Closing the far end of a slider's aluminium body, 58 wide and 23.5 high with a 38 mm wide upper step, this piece steadies the tail of a ball screw and takes the blow of a runaway table, 1,560 N through a buffer. From the body's end face, base and centre line: the screw's axis is 23.5 up, its tail ends 6.5 out and runs in a plain bush 8 x 4, and the buffer has a 22 mm foot and a 17.2 x 2.5 spigot; the body offers M3 threads 23.5 to each side, the motor side's 6 up and the other 18 up, and 3.02 mm slip holes, 4.5 deep, 12 up at the same width, for 3 x 10 dowels pressed into this piece. A clamp for a sealing band sits 38 up on two M3 screws, 5.5 out and 14.5 to each side, an M4 earth thread is wanted low on the side away from the motor, and 5,000 are made a year.

Pockets, bosses and a stepped outline at 5,000 a year suit die casting in A380. The pockets open toward the mating face and the screw-head recesses straight away from it, so one plain die forms it, with 1° of draft outside and 3° in the pockets, which leave a 3.5 mm outer wall and a central rib.

The cap is 10 mm thick. On the axis that allows a 17 mm seat, 3 deep, which squeezes the buffer's spigot, then an 8 mm seat, 4 deep, for the bush, and 3 mm of floor. These seats and the dowel holes are bored in one holding with the mating face, so the dowels put the bush on the screw's line.

The blow acts above both screws and levers the upper one with 1,560 × 23.5 / (18 + 6²/18) = 1,830 N. Class 8.8 M3 screws stand 2,920 N. Their heads sink into 2.8 mm recesses.

The top is machined flat at 38 mm as the clamp's seat. The underside stays 0.3 mm or more above the base plane, so only the body rests on the machine.

CAD program (CadQuery, mm):

```python
"""End cap."""

from math import radians, tan
import cadquery as cq

axis_z = 23.5  # screw and motor
body_width = 58
step_width, shoulder_z = 38, 23.5
port_y = 23.5
port_z = (6, 18)
end_dowels = [(s * port_y, sum(port_z) / 2) for s in (1, -1)]  # they set the cap true to the screw
bumper_base_d = 22
bumper_spigot = 2.5
band_z = 38
clamp_screw_y = 14.5
clamp_from_body = 5.5
outer_draft = 1
inner_draft = 3
floor_r = 0.6
cast_stock = 0.4
end_cap_length, end_cap_wall, end_cap_inset = 10, 3.5, 0.3
end_cap_screws = [(port_y, port_z[1]), (-port_y, port_z[0])]
corner_cores, corner_core_depth = [(-port_y, port_z[1]), (9.5, 33.5), (-9.5, 33.5)], 5.5  # they keep the corners from being solid
earth_at, earth_depth = (port_y, port_z[0]), 8  # M4
head_recess_d, head_recess_depth = 6.8, 2.8
bush_d = 8
bush_length = 4
bush_sunk = bumper_spigot + 0.5  # behind the bumper
case_floor = 3.5
dowel_d = 3
dowel_length = 10
dowel_press = 0.02
dowel_proud = case_floor
dowel_depth = dowel_length - dowel_proud
shoulder_bore = 17
clearance = {2.5: 2.9, 3: 3.4}
tap_drill = {2.5: 2.05, 3: 2.5, 4: 3.3, 5: 4.2}
pitches = {2.5: 0.45, 3: 0.5, 4: 0.7, 5: 0.8}
lead_in = 0.3
thread_depth = 6  # of the small screws in the castings


def outline(points):
    """A sketch through (u, v) or (u, v, corner radius)."""
    sketch = cq.Sketch().face(cq.Wire.makePolygon([cq.Vector(*p[:2]) for p in points], close=True))
    for p in points:
        if len(p) > 2:
            corner = cq.selectors.NearestToPointSelector((p[0], p[1], 0))
            sketch = sketch.vertices(corner).fillet(p[2]).reset()
    return sketch


def symmetric(half):
    return [*half, *[(-u, *rest) for u, *rest in reversed(half)]]


def drafted(sketch, amount, angle, edge_r):
    """A prism towards -X that narrows from its sketch by the draft angle; edge_r rounds its far end."""
    back = cq.Plane(origin=(cast_stock, 0, 0), xDir=(0, -1, 0), normal=(-1, 0, 0))
    return (
        cq.Workplane(back)
        .placeSketch(sketch)
        .extrude(amount, taper=angle)
        .faces("<X")
        .edges()
        .fillet(edge_r)
    )


def turned(points):
    """A solid of revolution about Z through (radius, z)."""
    return cq.Workplane("XZ").placeSketch(outline(points)).revolve(360, (0, 0), (0, 1)).val()


def hole(d, depth, point=True, mouth=lead_in):
    """A hole from z = 0 down, with a lead-in and the drill's point."""
    r = d / 2
    top = [(r + mouth, 0), (r, -mouth)] if mouth else [(r, 0)]
    return turned([(0, 0), *top, (r, -depth), (0, -depth - (r * tan(radians(20)) if point else 0))])


def drill_depth(d, depth):
    return depth + 2 * pitches[d]


def tapped(d, depth):
    """A blind thread from z = 0 down, with its tap drill running on."""
    r, core, floor = d / 2, tap_drill[d] / 2, drill_depth(d, depth)
    return turned([(0, 0), (r, 0), (r, -depth), (core, -depth), (core, -floor), (0, -floor - core * tan(radians(20)))])


def facing(way, x, y=0, z=0):
    """A place whose Z axis points along +X (way 1) or -X (way -1)."""
    return cq.Location(cq.Plane(origin=(x, y, z), xDir=(0, way, 0), normal=(way, 0, 0)))


def on_face(way, x, spots):
    return [facing(way, x, y, z) for y, z in spots]


def cut_at(part, tool, places):
    """The part less the tool at each place."""
    for place in places:
        part = part.cut(tool.moved(place))
    return part


def end_cap_casting():
    """x = 0 lies on the body's far end; the mating face and the top carry stock."""
    side, step, top = body_width / 2 - end_cap_inset + 0.1, step_width / 2, band_z + cast_stock + 0.1
    column, rib = port_y - 4.2, 3
    cap = drafted(
        outline(symmetric([(side, end_cap_inset, 1.5), (side, shoulder_z, 2), (step, shoulder_z, 1), (step, top, 2.5)])),
        end_cap_length + cast_stock,
        outer_draft,
        0.8,
    )

    # one pocket on each side of the middle rib
    pocket_sketch = (
        outline([
            (-rib / 2, 3.3),
            (-rib / 2, 28.5),
            (2.7 - step, 28.5),
            (2.7 - step, 20.5),
            (-column, 20.5),
            (-column, 3.3),
        ])
        .push([(0, axis_z)])
        .circle(bumper_base_d / 2 + 0.3, mode="s")
        .reset()
        .vertices()
        .fillet(1.1)
        .reset()
    )
    pocket = drafted(pocket_sketch, end_cap_length + cast_stock - end_cap_wall, inner_draft, floor_r)
    cap = cap.cut(pocket).cut(pocket.mirror("XZ"))

    wide, r, floor = shoulder_bore / 2 - 0.25, bush_d / 2 - 0.25, bush_sunk + bush_length
    seat = turned([(0, 0), (wide, 0), (wide - 0.2, -bush_sunk, floor_r), (r, -bush_sunk), (r - 0.2, -floor, floor_r), (0, -floor)])
    cap = cut_at(cap, seat, [facing(1, cast_stock, 0, axis_z)])

    core = turned([(0, 0), (1.4, 0), (1.1, -corner_core_depth), (0, -corner_core_depth)])
    cap = cut_at(cap, core, on_face(1, cast_stock, [earth_at, *corner_cores]))

    r = head_recess_d / 2
    recess = turned([(0, 0), (r, 0), (r - 0.2, -head_recess_depth), (0, -head_recess_depth)])
    return cut_at(cap, recess, on_face(-1, -end_cap_length, end_cap_screws))


# the mating face and the top are machined to size
machined = cq.Workplane("XY").box(2 * end_cap_length, 2 * body_width, 2 * band_z).translate((-end_cap_length, 0, 0))
cap = end_cap_casting().intersect(machined)

cap = cut_at(cap, hole(clearance[3], end_cap_length, point=False, mouth=0), on_face(1, 0, end_cap_screws))
cap = cut_at(cap, hole(shoulder_bore, bush_sunk, point=False), [facing(1, 0, 0, axis_z)])
cap = cut_at(cap, hole(bush_d, bush_length, point=False), [facing(1, -bush_sunk, 0, axis_z)])
cap = cut_at(cap, hole(dowel_d - dowel_press, dowel_depth + 0.6), on_face(1, 0, end_dowels))

earth = [facing(-1, -end_cap_length, *earth_at)]
cap = cut_at(cap, hole(4, earth_depth, point=False, mouth=0), earth)
cap = cut_at(cap, hole(tap_drill[4], end_cap_length, point=False, mouth=0), earth)

clamp_screws = [cq.Location((-clamp_from_body, s * clamp_screw_y, band_z)) for s in (1, -1)]
cap = cut_at(cap, tapped(3, thread_depth), clamp_screws)

result = cap
```
